- Left wall of a kitchen drawer; it also carries the drawer's slide. 300 a year.
- Datum: this part's front end and underside.
- Front end: the drawer front, 20 mm thick.
- Drawer back: 18 mm thick, 94 mm high, its front face at 422 mm, butting against the inner face.
- Drawer bottom: 6 mm thick, underside at 8 mm, entering by 7.5 mm.
- Outer face: the inner rail of a bought slide, 25 mm high, centred at 20 mm; screws 4 x 16 mm at 37, 227 and 417 mm.
- Rails of the cabinet lie 4 mm below and 101 mm above; the upper one may sag 2.5 mm.
- Load: 150 N from contents and drawer, plus up to 200 N when somebody leans on this end of the open drawer.

Three things compete for the thickness: a groove from inside, slide screws from outside and dowels in the end. Pine 18 mm thick has room for all. The bottom's groove is 8 mm deep and leaves 10 mm. The slide's pilots are 15 mm deep and stop 3 mm short of the inside, and they run just above the groove, not into it.

The side is 94 mm high, level with the drawer back, and clears the rail above by 7 mm, more than its sag.

Its length is 450 mm, though the drawer back ends at 440 mm. The extra 10 mm leaves 15 mm of wood behind the back's dowel holes. Cut flush, there would be only 5 mm, which could split out.

Two 8 mm dowels go into the front end and two into the inner face for the back. The strip is planed, grooved along its full length and drilled, with the grain running lengthwise.

CAD program (OpenSCAD, mm):

```openscad
/* Left drawer side, lying on its outer face: x runs back from the front end,
   y up from the underside, and the inner face is z = 0. */

$fn = 96;

HEIGHT = 920;
BOARD = 20;  // the cabinet's sides, bottom and back rail, and all fronts
FRAME = 22;  // stiles, middle and bottom rails, and shelf
TOP_RAIL_T = 25;
FRONT_H = 100;
GAP = 2;
TOP_GAP = 3;  // above the drawer front, where the top rail sags with a loaded worktop
MIDDLE_TOP = HEIGHT - TOP_RAIL_T - TOP_GAP - FRONT_H - GAP;
GROOVE_W = 6.35;
GROOVE_D = 8;
DOWEL_D = 8;
FACE_BORE = 12;
EDGE_BORE = 20;
SLIDE_PILOT = 2.5;
DRAWER_PILOT_DEPTH = 15;
PACKER_H = 48;
DRAWER_HOLES = [35, 225, 415];
SLIDE_Z = MIDDLE_TOP + PACKER_H / 2;
FRONT_DROP = 2;
DRAWER_T = 18;
DRAWER_H = 94;
DRAWER_L = 450;
DRAWER_ROOM = 422;
DRAWER_Z = MIDDLE_TOP + GAP + FRONT_DROP;
DRAWER_LIP = 8;
DRAWER_DOWELS = [32, 76];
DRAWER_PILOTS = [for (u = DRAWER_HOLES) [FRAME - BOARD + u, SLIDE_Z - DRAWER_Z]];

eps = 0.01;

// Round cutter that runs `depth` up from z = 0, and eps below it.
module bore(d, depth) {
    translate([0, 0, -eps])
        cylinder(d = d, h = depth + eps);
}

module groove() {
    translate([-eps, DRAWER_LIP, -GROOVE_D])
        cube([DRAWER_L + 2 * eps, GROOVE_W, GROOVE_D + eps]);
}

module side() {
    difference() {
        translate([0, 0, -DRAWER_T])
            cube([DRAWER_L, DRAWER_H, DRAWER_T]);

        groove();

        for (v = DRAWER_DOWELS) {
            translate([DRAWER_ROOM + DRAWER_T / 2, v, 0])
                mirror([0, 0, 1])
                    bore(DOWEL_D, FACE_BORE);
            translate([0, v, -DRAWER_T / 2])
                rotate([0, 90, 0])
                    bore(DOWEL_D, EDGE_BORE);
        }

        for (p = DRAWER_PILOTS)
            translate([p[0], p[1], -DRAWER_T])
                bore(SLIDE_PILOT, DRAWER_PILOT_DEPTH);
    }
}

side();
```
